We need the piece that holds a small servo motor to a robot's elbow casing and lets a fitter tension its belt. Take the motor axis and the motor's front face as datum.

The motor has a 60 mm square flange, a 50 mm pilot 2.5 high and four M4 threads on a 70 circle, at 45° to the belt's direction. It hangs in a 66 mm square opening. The casing's face round that opening is level with the motor's face and has two M4 threads 77 apart, on a line through the axis, square to the belt. The milled pocket there is 91 wide across the belt; along it, there is 55 toward the driven pulley and 35 away from it. Its corners have a radius of 26.

A pulley flange 57 across turns 9.5 above the face. The motor weighs 1.4 kg and the belt pulls with up to about 150 N. Allow at least 1 mm of travel each way. 1,200 a year, in a closed dry room.

A flat plate is enough: the load is small and everything lies in one plane. It is laser cut from 3 mm S235, tumbled and zinc plated, with no tooling to pay for.

The plate is 64 × 88 mm. Its long side bridges the 66 mm opening and rests about 11 mm on the casing at each end. The short side leaves 3 mm to the end of the pocket, so the plate can slide. The plate's corners have the pocket's 26 mm radius, as square ones would not go in.

A 50.3 mm hole centres the motor on its pilot. Four 4.5 mm holes take its screws. Two slots, 4.5 wide and 77 apart, give 1.5 mm of travel each way along the belt.

With M4 heads on top, plate and screws stand 7 mm high, which is 2.5 mm below the pulley's flange.

The part in build123d (millimetres):

```python
"""R motor plate."""

import math
from typing import NamedTuple
from build123d import *

Z = Vector(0, 0, 1)
CENTRE = (0, 0)
CLEAR = {3: 3.4, 4: 4.5, 5: 5.5, 6: 6.6, 8: 9, 10: 11}


class Servo(NamedTuple):
    """Sizes of an AC servo motor; stator, brake and encoder end so far behind the flange."""
    flange: float
    body: float
    pilot: float
    circle: float
    thread: int
    shaft: float
    shaft_length: float
    stator: float
    brake: float
    encoder: float
    cap: float


def polar(centre, r, angle):
    return centre[0] + r * math.cos(math.radians(angle)), centre[1] + r * math.sin(math.radians(angle))


def ring(centre, d, count, start=0):
    return [polar(centre, d / 2, start + 360 * k / count) for k in range(count)]


def grid(centre, w, h):
    return [(centre[0] + a * w / 2, centre[1] + b * h / 2) for a, b in ((-1, -1), (1, -1), (1, 1), (-1, 1))]


def oblong(centre, w, h, r):
    return [(u, v, r) for u, v in grid(centre, w, h)]


R_MOTOR = Servo(60, 58, 50, 70, 4, 8, 21, 44, 68, 88, 42)
PLATE = 3
R_PLATE, R_PLATE_SCREWS = oblong(CENTRE, 64, 88, 26), 77


def spot(axis, level, u, v):
    """The point (u, v) of a view along axis, at that level."""
    return Vector(level, u, v) if axis.X else Vector(u, level, v) if axis.Y else Vector(u, v, level)


def corners(outline, inset=0.0, least=3):
    """Start, middle, end and signed radius of each corner of an outline of (u, v, radius), moved inward by inset."""
    points, out = [Vector(c[0], c[1]) for c in outline], []
    sense = math.copysign(1, sum(a.cross(b).Z for a, b in zip(points, points[1:] + points[:1])))
    for k, p in enumerate(points):
        a, b = (p - points[k - 1]).normalized(), (points[(k + 1) % len(points)] - p).normalized()
        turn = math.atan2(a.cross(b).Z, a.dot(b))
        side, middle = math.copysign(1, turn), Z.cross(a + b).normalized()
        r = max(outline[k][2] - inset * sense * side, least if inset else 0) if len(outline[k]) > 2 else 0
        p += middle * (sense * inset / math.cos(turn / 2))
        leg = r * abs(math.tan(turn / 2))
        out.append((*((q.X, q.Y) for q in (p - a * leg, p + middle * (side * r * (1 / math.cos(turn / 2) - 1)), p + b * leg)), side * r))
    return out


def rim(outline, axis=Z, level=0.0, inset=0.0):
    """An outline of lines and arcs as a wire."""
    arcs, edges = [[spot(axis, level, *p) for p in corner[:3]] for corner in corners(outline, inset)], []
    for arc, following in zip(arcs, arcs[1:] + arcs[:1]):
        if (arc[2] - arc[0]).length > 1e-6:
            edges.append(Edge.make_three_point_arc(*arc))
        edges.append(Edge.make_line(arc[2], following[0]))
    return Wire(edges)


def motor_screws(motor, centre=CENTRE, turn=0):
    return ring(centre, motor.circle, 4, 45 + turn)


R_SLOT = 3
R_PLATE_SLOTS = ring(CENTRE, R_PLATE_SCREWS, 2, 90)
outline = R_PLATE
motor = R_MOTOR
slots = R_PLATE_SLOTS
travel = R_SLOT

with BuildPart() as part:
    with BuildSketch():
        add(Face(rim(outline)))
        Circle(motor.pilot / 2 + 0.15, mode=Mode.SUBTRACT)
        with Locations(*motor_screws(motor)):
            Circle(CLEAR[motor.thread] / 2, mode=Mode.SUBTRACT)
        with Locations(*slots):
            SlotCenterToCenter(travel, CLEAR[4], mode=Mode.SUBTRACT)
    extrude(amount=PLATE)

result = part.part
```
